This is the main arm of a model excavator moved by water-filled syringes. One ram lifts it from below; a second ram lies above it and works the stick at its far end.

Measured from the boom's pivot along its centre line:

- At 0 it turns on a 5 mm wooden pin between two uprights, 10 mm apart.
- At 195 mm the stick's two strips straddle it, also 10 mm apart, on another 5 mm pin.
- At 69 mm a screw eye for the lifting ram has its ring centred 15 mm below the centre line.
- At 80 mm a second eye, for the stick's ram, has its ring centred 15 mm above.

Both eyes have a 2.5 mm thread, 8.4 mm long, that starts 9.1 mm from the ring's centre. The lifting ram pushes with up to 24 N at a lever of up to 65 mm, and the worst case is a boom held fast at its tip. Screw points must stay covered.

Held at the tip, the boom feels 24 × 65 / 195 = 8 N there. At the lower eye, 126 mm back, that bends it with 1,010 N mm. A pine strip 9.5 mm thick and 10 mm deep, less the screw's pilot hole, has a modulus of about 133 mm³, so the stress is 7.6 MPa. That is low for pine.

The 10 mm depth also lets 7.5 mm of each eye's thread into the wood, and it covers the screw points by 2.5 mm. The 9.5 mm thickness leaves 0.25 mm a side between the uprights and between the stick's strips.

The strip is crosscut to 205 mm and drilled in a jig. Both pivot holes are 5.4 mm, to run freely on 5 mm pins. The pilot holes are 1.5 mm and 7.5 mm deep, one from below at 69 mm and one from above at 80 mm. Being 11 mm apart, the two screws pass each other with sound wood between them.

CAD program (CadQuery, mm):

```python
"""Boom."""

import cadquery as cq

STRIP = 10  # planed square strip
LINK_T = 9.5  # strips that swing in a fork, 0.25 of play a side
EASE = 0.5  # radius on the long edges of strips
RUN_HOLE = 5.4
HOLE_MOUTH = 5.9  # lead-in of every dowel hole
PILOT = 1.5  # for screw eyes
PILOT_DEPTH = 7.5
END = 5  # hole centre to the end of a strip
LINK = 195  # between the boom's two pivot holes
BOOM_EYE = 69
BOOM_TOP_EYE = 80


def strip(start, end, thick=STRIP):
    """A planed strip along x, with eased edges."""
    return (
        cq.Workplane("YZ", origin=(start, 0, 0))
        .rect(thick, STRIP)
        .extrude(end - start)
        .edges("|X")
        .fillet(EASE)
    )


def pilot(x):
    """What a drill takes away from the underside at x, with the drill's point."""
    r = PILOT / 2
    return (
        cq.Workplane("XZ", origin=(x, 0, -STRIP / 2))
        .polyline([(0, 0), (r, 0), (r, PILOT_DEPTH), (0, PILOT_DEPTH + 0.3 * PILOT)])
        .close()
        .revolve(360, (0, 0), (0, 1))
    )


def link(holes, d, thick=STRIP):
    """A long strip with its cross holes of diameter d, given as x."""
    return (
        strip(-END, LINK + END, thick)
        .faces("<Y")
        .workplane(origin=(0, 0, 0))
        .pushPoints([(x, 0) for x in holes])
        .hole(d)
        .faces("<Y or >Y")
        .edges("%CIRCLE")
        .chamfer((HOLE_MOUTH - d) / 2)
    )


BEAM_HOLES = [0, LINK]

boom = (
    link(BEAM_HOLES, RUN_HOLE, LINK_T)
    .cut(pilot(BOOM_EYE))
    .cut(pilot(BOOM_TOP_EYE).rotate((0, 0, 0), (1, 0, 0), 180))
)

result = boom
```
